A drone's two-bladed folding propeller needs a hub block, 1,200 of them a year. Take the shaft axis and the motor's top face as datum. The motor offers four M3 threads at the corners of a 22 mm square, for cap screws with 5.5 mm heads, and a centring head 18 mm across and 3 mm high. The blades pivot on upright axes 24 mm either side of the shaft. Each root is 28 mm across and, with its washers, stacks to 8.7 mm, and it must swing a quarter turn both ways. It turns on a 10 mm steel bush, which also enters a 4 mm top plate by 2.5 mm and is clamped by an M6 x 25 screw from above. Each blade pulls outward with 2.1 kN, and together they lift 139 N. Spray and dust are constant.

The blades' pull decides this part. If the M6 screws carried it they would be loaded in bending, so each bush sits in a 10 mm bore 3 mm deep. About half of the 2.1 kN enters here, which gives 1,050 / (10 × 3) = 35 MPa of bearing pressure. The top plate takes the rest.

I mill the block from 6061. The blade seats are 26 mm across and 13 mm up, which leaves 10 mm of M6 thread below each bush. A central post rises to 21.7 mm, exactly one blade stack above the seats. The plate rests on it and, right under the screws, on the two bushes, which must be 3 + 8.7 + 2.5 = 14.2 mm long, so tightening the screws cannot pinch the blades. At 14 mm wide it clears each root by 3 mm.

The bar between the seats is also 14 mm wide, so the M3 heads pass it with 1.25 mm to spare. The foot is 4.5 mm thick, and an 18.05 mm bore centres the block on the motor.

The part in CadQuery (millimetres):

```python
"""Blade holder."""

import cadquery as cq

CLEAR = {3: 3.4, 4: 4.5, 5: 5.5, 6: 6.6}
CLAMP_PLAY = 0.05  # of the bore on the motor's centring head
SHAFT_HEAD_D = 18
SHAFT_HEAD_H = 3
PIVOT_R = 24
PROP_SCREW = 11  # four M3 on a 31 circle
HOLDER_FOOT_D, HOLDER_FOOT_T, HOLDER_WAIST, HOLDER_SEAT_D, HOLDER_SEAT_Z, HOLDER_POST_L = 42, 4.5, 14, 26, 13, 14
ROOT_T = 6
BUSH_D = 10
BUSH_IN_HOLDER = 3
WASHER_T = 1
WAVE_FITTED = 0.7
PIVOT_STACK = ROOT_T + 2 * WASHER_T + WAVE_FITTED
PIVOT_THREAD = 6
PIVOTS = [(-PIVOT_R, 0), (PIVOT_R, 0)]


def round_inside(body, radius):
    """Rounds the inside corners between the pivots, as an end mill leaves them."""
    return body.edges("|Z").filter(lambda e: abs(e.Center().x) < PIVOT_R - 1).fillet(radius)


HOLDER_TOP = HOLDER_SEAT_Z + PIVOT_STACK
HOLDER_PILOT_D, HOLDER_PILOT_H = SHAFT_HEAD_D + CLAMP_PLAY, SHAFT_HEAD_H + 0.3

# The post between the blades, the bar with their seats, and the foot
post = (
    cq.Workplane("XY")
    .rect(HOLDER_POST_L, HOLDER_WAIST)
    .extrude(HOLDER_TOP)
    .edges("|Z")
    .fillet(2)
)
bar = round_inside(
    cq.Workplane("XY")
    .rect(2 * PIVOT_R, HOLDER_WAIST)
    .extrude(HOLDER_SEAT_Z)
    .union(cq.Workplane("XY").pushPoints(PIVOTS).circle(HOLDER_SEAT_D / 2).extrude(HOLDER_SEAT_Z)),
    3.2,
)
foot = round_inside(
    cq.Workplane("XY")
    .slot2D(2 * PIVOT_R + HOLDER_SEAT_D, HOLDER_SEAT_D)
    .extrude(HOLDER_FOOT_T)
    .union(cq.Workplane("XY").circle(HOLDER_FOOT_D / 2).extrude(HOLDER_FOOT_T)),
    5.2,
)

holder = (
    post.union(bar)
    .union(foot)
    .cut(cq.Workplane("XY").circle(HOLDER_PILOT_D / 2).extrude(HOLDER_PILOT_H))
    # bush seats, with the pivot threads below them
    .copyWorkplane(cq.Workplane("XY", origin=(0, 0, HOLDER_SEAT_Z)))
    .pushPoints(PIVOTS)
    .cboreHole(PIVOT_THREAD, BUSH_D, BUSH_IN_HOLDER)
    # screws to the motor
    .copyWorkplane(cq.Workplane("XY", origin=(0, 0, HOLDER_FOOT_T)))
    .rarray(2 * PROP_SCREW, 2 * PROP_SCREW, 2, 2)
    .hole(CLEAR[3])
)

result = holder
```
